Please design the buoyancy for the space on each side of the thruster tunnel in an underwater vehicle's tail dome. Each side must lift at least 6 N net in fresh water, down to 10 m.

All sizes run tailward from the end cap's outer face and sideways from the hull's upright middle plane. The dome's inside is a hemisphere of 138 mm radius, centred on the hull's axis 2 mm inboard of that face. It slides on last, over the foam. A 4 mm aluminium plate stands beside the tunnel, with its outer face 52 mm from the middle plane. It has two M4 threads, 45 mm from the cap and 35 mm above and below the axis. Screw heads, a cable and its plug fill the first 18 mm from the cap.

The foam comes off whenever the housing is pulled. Four pieces a year.

Closed-cell PVC foam of 100 kg/m³, good for 30 m, is light enough and keeps water out at 10 m. The block is milled from one side with its flat back on the table.

It fills the space it is given: a flat face on the plate, a spherical face of 137 mm radius that leaves 1 mm to the dome, and a start 20 mm from the cap, clear of the plug. That holds about 0.87 litre and lifts some 7.7 N. The rim is cut off where the foam gets thinner than 7 mm, as a feather edge would crumble.

Two M4 screws hold it, so it comes off without harm. Their heads sit on 9 mm washers in 16 mm pockets, with 20 mm of foam under them. They are tightened only lightly, as the foam crushes under a washer at some 95 N. The block is alike above and below the axis, so one shape serves both sides.

The part in build123d (millimetres):

```python
"""Tail foam. X runs tailward from the dome's centre, 2 mm inboard of the cap's face; Z runs outward from the plate's outer face, 52 mm from the middle plane."""

from collections import namedtuple
from math import sqrt
from build123d import *

LENGTH = 1500
HULL_R = 140
SEAMS = (145, 655, 840, 1222)
RINGS_X = (SEAMS[0], 470, *SEAMS[1:])
RING_T = 20
CAP_T = 14
AFT_TUBE_X = (RINGS_X[0] + CAP_T / 2, RINGS_X[2] + RING_T / 2 - CAP_T)
FORE_TUBE_X = (RINGS_X[3] - RING_T / 2 + CAP_T, RINGS_X[4] - CAP_T / 2)
SHEET = 4
PLATE_Y = 48
CAP_FACES_X = (AFT_TUBE_X[0] - CAP_T, FORE_TUBE_X[1] + CAP_T)
CHEEK_R, CHEEK_RIM, CHEEK_SEAT, CHEEK_POCKET = 137, 7, 20, 16
CHEEK_START, CHEEK_SCREWS = (20, 29), ([(45, 35), (45, -35)], [(110, 0), (170, 0)])  # tail, nose
PITCH = {3: 0.5, 4: 0.7, 5: 0.8, 6: 1, 8: 1.25, 10: 1.5, 12: 1.75}
CLEAR = {3: 3.4, 4: 4.5, 5: 5.5, 6: 6.6, 8: 9}
TAP_DRILL = {3: 2.5, 4: 3.3, 5: 4.2, 6: 5, 8: 6.8, 10: 8.5}
DOWN = (0, 0, -1)
Bore = namedtuple("Bore", "at along d depth kind", defaults=["through"])


def drilled_depth(hole):
    """A blind thread has three pitches of plain hole under it."""
    return hole.depth + 3 * PITCH[hole.d] if hole.kind == "tapped" else hole.depth


def drill(holes):
    tools = []
    for hole in holes:
        r = hole.d / 2
        side = [(r, -1), (r, hole.depth + 0.5), (0, hole.depth + 0.5)]
        if hole.kind == "flat":
            side = [(r, -1), (r, hole.depth), (0, hole.depth)]
        elif hole.kind.startswith("sunk"):
            side = [(r + 3.25, -1), (r, 2.25), *side[1:]]
        elif hole.kind == "tapped":
            core, deep = TAP_DRILL[hole.d] / 2, drilled_depth(hole)
            side = [(r, -1), (r, hole.depth), (core, hole.depth), (core, deep), (0, deep + 0.6 * core)]
        section = Face(Wire.make_polygon([(x, 0, z) for x, z in [(0, -1), *side]]))
        tools.append(Plane(hole.at, z_dir=hole.along) * Solid.revolve(section, 360, Axis.Z))
    add(tools, mode=Mode.SUBTRACT)


def capsule(radius, straight):
    """A dome toward +X on a cylinder that reaches back from the origin."""
    with BuildPart() as body:
        with BuildSketch():
            with BuildLine():
                Polyline((0, radius), (-straight, radius), (-straight, 0), (radius, 0))
                CenterArc((0, 0), radius, 0, 90)
            make_face()
        revolve(axis=Axis.X)
    return body.part


END_PLATE_Y = PLATE_Y + SHEET
DOME_CENTRES_U = (CAP_FACES_X[0] - HULL_R, LENGTH - HULL_R - CAP_FACES_X[1])
CHEEK_RIM_R = sqrt(CHEEK_R**2 - (END_PLATE_Y + CHEEK_RIM) ** 2)


def cheek_outline(end):
    """Seen from the side, about the dome's centre. end: 0 the tail, 1 the nose."""
    with BuildSketch() as outline:
        with Locations((-LENGTH / 2, 0)):
            SlotCenterToCenter(LENGTH, 2 * CHEEK_RIM_R)
        split(bisect_by=Plane.YZ.offset(CHEEK_START[end] - DOME_CENTRES_U[end]))
    return outline.sketch


def cheek_screws(end):
    return [(u - DOME_CENTRES_U[end], z) for u, z in CHEEK_SCREWS[end]]


end = 0

with BuildPart() as block:
    extrude(cheek_outline(end), CHEEK_R)
    add(Pos(0, 0, -END_PLATE_Y) * Rot(-90, 0, 0) * capsule(CHEEK_R, HULL_R), mode=Mode.INTERSECT)
    drill([Bore((x, y, CHEEK_R), DOWN, CHEEK_POCKET, CHEEK_R - CHEEK_SEAT, "flat") for x, y in cheek_screws(end)])
    drill([Bore((x, y, CHEEK_SEAT), DOWN, CLEAR[4], CHEEK_SEAT) for x, y in cheek_screws(end)])

result = block.part
```
